The shoulder of our robot arm is open on one side, so that a motor can go in. Please close it.

The shoulder is a barrel of 87 mm radius round the J2 axis, running down into a neck. It is cut flat, and your cover carries the same outer surface on, flush all round, to a crown 26 mm above the cut. The outline there is about 250 × 150 mm.

From the J2 axis, with x toward the neck, the M4 threads are at (−62, 0), (−6, ±62) and (142, ±42). A soft seal, 1.5 mm thick when free, lies on the cut and must end up at 1 mm. The motor's rear end, 58 mm across, stands 17 mm above the cut at (92, 0).

There is no load but handling and the arm's own motion. Clean room, white, wiped down. Fitters take it off for service. 800 a year.

A double-curved shell with a fixed outline, 800 a year, suits injection moulding. White ABS needs no paint. An edge gate at the rim keeps its mark off the dome.

The wall is about 2.8 mm. Under the crown that leaves roughly 5 mm over the motor's end. The dome leans inward as it rises, so it draws from the mould without slides.

Each of the five screws sits in a sunk well, 9 mm across at its floor, with 2 mm walls and a 3 mm floor. The screws can then be short, M4 × 10, and no long column of plastic is squeezed. Under each well a foot 8 mm across stands 1 mm below the rim, passes through the seal and lands on the metal. The feet set the seal's 1 mm, provided that the fitter stops 0.5 N m above the torque that turns the screw in against its nylon patch. Each screw then pulls with about 625 N, which is 24 MPa on the ABS under its 7.6 mm head. ABS yields at about 40 MPa, so near 0.8 N m above the patch's drag the floor and the foot begin to crush. The holes are 5 mm, which gives the moulding some room to shrink.

The part in build123d (millimetres):

```python
"""Turret cover. The origin is on the J2 axis, x toward the neck; z = 0 is the rim, 1 mm above the cut, with the crown up."""

import math
from functools import cache
from build123d import *

SHOULDER_X, SHOULDER_Z = 100, 472
DRAFT = 1.5
SHELL_T = 2.5
GASKET_T = 1
COVER_FOOT_D = 8
SCREW_WELL = 4.5
WELL_FLOOR = 3
WELL_WALL = 2
WELL_HOLE = 5
WELL_CORNER = 0.7


def polar(radius, angle):
    return radius * math.cos(math.radians(angle)), radius * math.sin(math.radians(angle))


LEAN = 48
BARREL_R = 87
BARREL_BACK = polar(BARREL_R, 90 + LEAN)
TURRET_ROWS = [  # back (x, z), front (x, z), near y, far y, fullness near and far
    ((-68, 295), (68, 295), -68, 68, 0, 0),
    ((-68, 326), (72, 315), -69, 69, 0.03, 0.03),
    ((-65, 366), (88, 334), -75, 85, 0.16, 0.28),
    ((-55, 410), (106, 351), -85, 95, 0.42, 0.5),
    ((-31, 453), (126, 370), -93, 96, 0.75, 0.54),
    ((2, 493), (146, 392), -96, 96, 0.95, 0.52),
    ((SHOULDER_X + BARREL_BACK[0], SHOULDER_Z + BARREL_BACK[1]), (SHOULDER_X - BARREL_BACK[0], SHOULDER_Z - BARREL_BACK[1]), -96, 96, 1, 0.5),
]
DOWNHILL = Vector(-1, 0, 0).rotate(Axis.Y, -LEAN)
SIDE = Plane((SHOULDER_X, 70, SHOULDER_Z), DOWNHILL, (0, 1, 0))  # motor cover
SIDE_SCREWS = [(-62, 0), (-6, -62), (-6, 62), (142, -42), (142, 42)]


def rim(circles, inset=0):
    """The lines and arcs round a list of circles."""
    rounds = [(Vector(x, y), r - inset) for x, y, r in circles]
    if len(rounds) == 1:
        return [Edge.make_circle(rounds[0][1], Plane(rounds[0][0]))]
    tangents, edges = [], []
    for (a, ra), (b, rb) in zip(rounds, rounds[1:] + rounds[:1]):
        out = (b - a).normalized().rotate(Axis.Z, -math.degrees(math.acos((ra - rb) / (b - a).length)))
        tangents.append((a + out * ra, b + out * rb))
    for (p, q), (r, _) in zip(tangents, tangents[1:] + tangents[:1]):
        edges += [Edge.make_line(p, q), Edge.make_tangent_arc(q, (q - p).normalized(), r)]
    return edges


def outline(circles, inset=0):
    return Face(Wire(rim(circles, inset)))


def slab(circles, z0, z1, inset=0, edge=0, draft=0):
    """An outline drawn from z0 to z1, narrowing by its draft, with its far edge rounded."""
    start = outline(circles, inset).translate((0, 0, z0))
    start = start if (start.normal_at().Z > 0) == (z1 > z0) else -start
    solid = Solid.extrude_taper(start, (0, 0, z1 - z0), draft) if draft else Solid.extrude(start, (0, 0, z1 - z0))
    return solid.fillet(edge, solid.edges().group_by(Axis.Z)[-1 if z1 > z0 else 0]) if edge else solid


def rod(d, z0, z1, at=(0, 0)):
    return Solid.make_cylinder(d / 2, abs(z1 - z0), Plane((*at, min(z0, z1))))


def block(x0, x1, y0, y1, z0, z1):
    return Solid.make_box(abs(x1 - x0), abs(y1 - y0), abs(z1 - z0), Plane((min(x0, x1), min(y0, y1), min(z0, z1))))


def quadrant(centre, along, across, full):
    """A quarter of a section: an ellipse at fullness 0, nearly square at 1, leaning in by the draft."""
    half = [(1, 0), (1, 0.331 + 0.269 * full), (0.866 + 0.134 * full, 0.631 + 0.339 * full)]
    lean = math.tan(math.radians(DRAFT)) * across.length / along.length * min(1, 2 * full)
    return Edge.make_bezier(*[centre + along * (u * (1 - lean * v)) + across * v for u, v in half + [p[::-1] for p in half[::-1]]])


def cross_section(p, q, way, low, high, full_low, full_high, inset=0):
    """Four quadrants on the line from p to q, reaching from low to high along way."""
    centre = (Vector(p) + Vector(q)) / 2
    along = Vector(q) - centre
    along -= along.normalized() * inset
    quarters = ((1, high - inset, full_high), (-1, high - inset, full_high), (-1, low + inset, full_low), (1, low + inset, full_low))
    return [quadrant(centre, along * side, Vector(way) * reach, full) for side, reach, full in quarters]


@cache
def turret_skin(inset=0):
    """The neck leans forward and swells into a barrel about J2, domed on the far side."""
    rows = [cross_section((a[0], 0, a[1]), (b[0], 0, b[1]), (0, 1, 0), *rest, inset) for a, b, *rest in TURRET_ROWS]
    far, near = rows[-1][0], rows[-1][3]
    half = Face(Wire([far, near, Edge.make_line(far @ 1, near @ 1)]))
    return Solid.make_loft([Wire(r) for r in rows]).fuse(Solid.revolve(half, 180, Axis((SHOULDER_X, 0, SHOULDER_Z), (0, -1, 0))))


def with_wells(skin, room, screws, notch=None):
    """Outside and inside of a cover with a sunk well for each screw, and under it a foot that stands through the gasket. A well that notches the wall has its corners rounded."""
    reaches = [(0, 0), notch] if notch else [(0, 0)]
    wells = [[(x + math.copysign(u, x), y + math.copysign(v, y), SCREW_WELL) for u, v in reaches] for x, y in screws]
    flare = 40 * math.tan(math.radians(1))
    outside = skin.cut(*[slab(w, WELL_FLOOR + 40, WELL_FLOOR, -flare, WELL_CORNER if notch else 0, 1) for w in wells])
    bosses = [slab(w, WELL_FLOOR + 40, -2, -flare - WELL_WALL, draft=1) for w in wells]
    feet = [slab(foot, 0, -GASKET_T, draft=3) for foot in holes(COVER_FOOT_D, screws)]
    inside = room.cut(*bosses)
    if notch:
        inside = inside.fillet(SHELL_T / 2, [e for e in new_edges(room, *bosses, combined=inside) if e.center().Z > 0])
    return outside.fuse(*feet).cut(*[rod(WELL_HOLE, -2, WELL_FLOOR + 1, p) for p in screws]), inside


def shell(outside, inside):
    with BuildPart() as cover:
        add(outside)
        add(inside, mode=Mode.SUBTRACT)
    return cover.part


def turret_dome(inset, level):
    return (SIDE.offset(GASKET_T).location.inverse() * turret_skin(inset)).intersect(block(-120, 220, -120, 120, level, 50)).solid()


def flat_face(solid):
    return solid.faces().filter_by(GeomType.PLANE).sort_by(Axis.Z)[0]


@cache
def turret_cover_faces():
    dome = turret_dome(0, 1)
    return with_wells(dome.fuse(Solid.extrude(flat_face(dome), (0, 0, -1))), turret_dome(SHELL_T + 0.3, -1), SIDE_SCREWS)


def holes(d, points):
    return [[(x, y, d / 2)] for x, y in points]


result = shell(*turret_cover_faces())
```
